Four of these blocks carry the two cross shafts of a robot's lifting deck, which swing through 90° at each lift. The shaft's axis lies 50 mm above a 4 mm steel tray, and its 20 mm journal runs in a bought flanged bush, 23 mm outside and 20 mm long, with a flange 30 mm across and 1.5 mm thick toward the robot's middle. At full load a block takes 1.4 kN along the robot and 0.4 kN downward at the axis; the tray offers two M6 × 16 screws from below, 26 mm apart along the robot, with a 6 mm dowel hole midway, and 1,600 blocks are needed a year.

The sideways pull matters most: 1.4 kN at 50 mm height tips the block with 70 N m. A foot 44 mm long limits the tension in the more loaded screw to about 1.9 kN. The screws engage 12 mm of thread, twice their diameter, which suits aluminium.

I mill the block from 6061, with outline, bore and the face the flange rests on in one set-up, so that the bore is parallel to the foot and square to that face. The head is a 22 mm radius round the axis, which leaves 10.5 mm of wall outside the bush. The block is 24 mm thick, so the 20 mm bush lies wholly inside it. Bush pressure is 1,460 N / (20 × 20 mm²) = 3.7 MPa.

A 1.5 mm chamfer at the bore clears the bend of the bush's flange. A reamed dowel hole, 9 mm deep between the screws, fixes the block's position on the tray, but lets it turn about the dowel. The shaft therefore goes through both its blocks, and lines them up, before the screws are tightened; the screws then need only clamp.

CAD program (build123d, mm):

```python
"""Bearing block. The shaft's axis is z, and y points up: the foot lies on the tray at y = -50, and the bush's flange on the face at z = 24."""

import math
from build123d import *

SIDES = (-1, 1)
SLOT_TOP = 206


def pairs(*points):
    return [(side * x, y) for x, y in points for side in SIDES]


DOWEL_D = 6
DOWEL_TIGHT = DOWEL_D - 0.02
SHAFT_Z = 260
TRAY_T = 4
TRAY_TOP = SLOT_TOP + TRAY_T
BLOCK_T = 24
BLOCK_W = 44
BLOCK_PITCH = 26
SHAFT_BUSH = (20, 23, 20, 30, 1.5)
BLOCK_DOWEL_L = 12
UP = (Align.CENTER, Align.CENTER, Align.MIN)
CUT = Mode.SUBTRACT
CENTRE = [(0, 0)]


def rod(d, z0, z1, at=CENTRE, plane=Plane.XY, mode=Mode.ADD):
    with Locations(*[plane.location * Pos(x, y, z0) for x, y in at]):
        Cylinder(d / 2, z1 - z0, align=UP, mode=mode)


def bore(d, z0, z1, at=CENTRE, plane=Plane.XY):
    rod(d, z0, z1, at, plane, CUT)


def window(xs, ys, radius=0, mode=CUT):
    """A rectangle in the sketch that is being drawn."""
    size = abs(xs[1] - xs[0]), abs(ys[1] - ys[0])
    with Locations((sum(xs) / 2, sum(ys) / 2)):
        RectangleRounded(*size, radius, mode=mode) if radius else Rectangle(*size, mode=mode)


def holes(d, at):
    with Locations(*at):
        Circle(d / 2, mode=CUT)


def lead_in(part, size, *rims):
    """Chamfers the round edges about the z axis that have these (diameter, z)."""
    rounds = [e for e in part.edges().filter_by(GeomType.CIRCLE) if math.hypot(e.arc_center.X, e.arc_center.Y) < 1e-3]
    chamfer([e for e in rounds for d, z in rims if abs(2 * e.radius - d) < 1e-3 and abs(e.arc_center.Z - z) < 1e-3], size)


foot = TRAY_TOP - SHAFT_Z
with BuildPart() as housing:
    with BuildSketch():
        Circle(BLOCK_W / 2)
        window((-BLOCK_W / 2, BLOCK_W / 2), (foot, 0), mode=Mode.ADD)
        holes(SHAFT_BUSH[1], CENTRE)
    extrude(amount=BLOCK_T)
    lead_in(housing, SHAFT_BUSH[4], (SHAFT_BUSH[1], BLOCK_T))  # clears the bend of the bush's flange
    bore(6, -foot - 15.5, -foot, pairs((BLOCK_PITCH / 2, BLOCK_T / 2)), Plane.XZ)
    bore(DOWEL_TIGHT, -foot - BLOCK_DOWEL_L + TRAY_T - 1, -foot, [(0, BLOCK_T / 2)], Plane.XZ)

result = housing.part
```
